We need the tube of a double-acting cylinder, bore 63 mm and stroke 130 mm, for a clamp that works outdoors at up to 210 bar. Its foot is welded to a steel base with a spigot 63.8 mm across and 3 mm high. The drawn-in rod rests on that spigot; its tail takes 28 mm and the piston 63 mm. At the other end a gland with an M68 × 1.5 thread reaches 40 mm into the tube and stops the piston with up to 65.5 kN. Oil for the rod side enters through a 7 mm way, 218 mm from the foot, from a small block welded on outside. Piston and gland go in through the mouth with their seals fitted. Quantity: 50 a year.

Adding up the stack gives the length: 3 + 28 + 63 + 130 + 40 = 264 mm. The tube is S355, which welds well, turned to 76 mm outside.

The thread leaves the thinnest wall. Its relief of 68.4 mm leaves 862 mm², so the end stop's 65.5 kN makes 76 MPa. Pressure asks more: at the 65 mm port relief the wall is 5.5 mm, and 21 × 65 / 11 is 124 MPa away from the port's hole, against a yield of 355.

The foot is bevelled for a full weld on the spigot, with a 1 mm land at its root. Above it, 18 mm of 64 mm relief lets the hone run out. Welding distorts a bore, so the upper half is bored again and the whole bore honed when the body is welded.

Seals must survive assembly. A cone leads them from 66 to 63 mm below the thread, and the relief round the port, with 20 degree flanks, keeps them off the drilled edge.

CAD program (build123d, mm):

```python
"""Barrel."""

from math import radians, tan
from build123d import *

BORE = 63
BARREL_D, BARREL_L = 76, 264
FOOT_LAND = 1
FOOT_BEVEL_H = 6
FOOT_RELIEF_D, FOOT_RELIEF_L = 64, 18  # the hone runs out here
PORT_RELIEF_D, PORT_RELIEF_W = 65, 8  # the piston's seal passes clear of the port's edge
RAMP_ANGLE = 20  # of the slopes at the port and foot reliefs; the cone below the thread has 17 degrees
BLOCK_Z = 55
BLOCK_T = 40
OIL_D = 7
PORT_Z = 313
GLAND_THREAD = 68
BARREL_RELIEF_D, BARREL_RELIEF, BARREL_LEAD = 68.4, (18, 22), (66, 27)  # from the mouth


def ramp(wide, narrow):
    """The length of the cone that leads a seal from one diameter to the other."""
    return (wide - narrow) / 2 / tan(radians(RAMP_ANGLE))


BARREL_Z = BLOCK_Z + BLOCK_T


def turned(*profile, mode=Mode.ADD):
    """Revolves a profile of (diameter, z) corners about Z."""
    with BuildSketch(Plane.XZ) as section:
        Polygon(*[(d / 2, z) for d, z in profile], align=None)
    revolve(section.sketch, Axis.Z, mode=mode)


def ring(inside, outside, z, width, mode=Mode.ADD):
    turned((inside, z), (outside, z), (outside, z + width), (inside, z + width), mode=mode)


top, port = BARREL_L, PORT_Z - BARREL_Z
low, high, slope = port - PORT_RELIEF_W / 2, port + PORT_RELIEF_W / 2, ramp(PORT_RELIEF_D, BORE)
with BuildPart() as barrel:
    turned((FOOT_RELIEF_D, 0), (FOOT_RELIEF_D + 2 * FOOT_LAND, 0), (BARREL_D, FOOT_BEVEL_H), (BARREL_D, top - 0.5), (BARREL_D - 1, top), (GLAND_THREAD, top),
           (GLAND_THREAD, top - BARREL_RELIEF[1]), (BARREL_LEAD[0], top - BARREL_RELIEF[1]), (BORE, top - BARREL_LEAD[1]),
           (BORE, high + slope), (PORT_RELIEF_D, high), (PORT_RELIEF_D, low), (BORE, low - slope),
           (BORE, FOOT_RELIEF_L + ramp(FOOT_RELIEF_D, BORE)), (FOOT_RELIEF_D, FOOT_RELIEF_L))
    ring(BORE, BARREL_RELIEF_D, top - BARREL_RELIEF[1], BARREL_RELIEF[1] - BARREL_RELIEF[0], Mode.SUBTRACT)
    with BuildSketch(Plane.YZ):
        with Locations((0, port)):
            Circle(OIL_D / 2)
    extrude(amount=BARREL_D, mode=Mode.SUBTRACT)

result = barrel.part
```
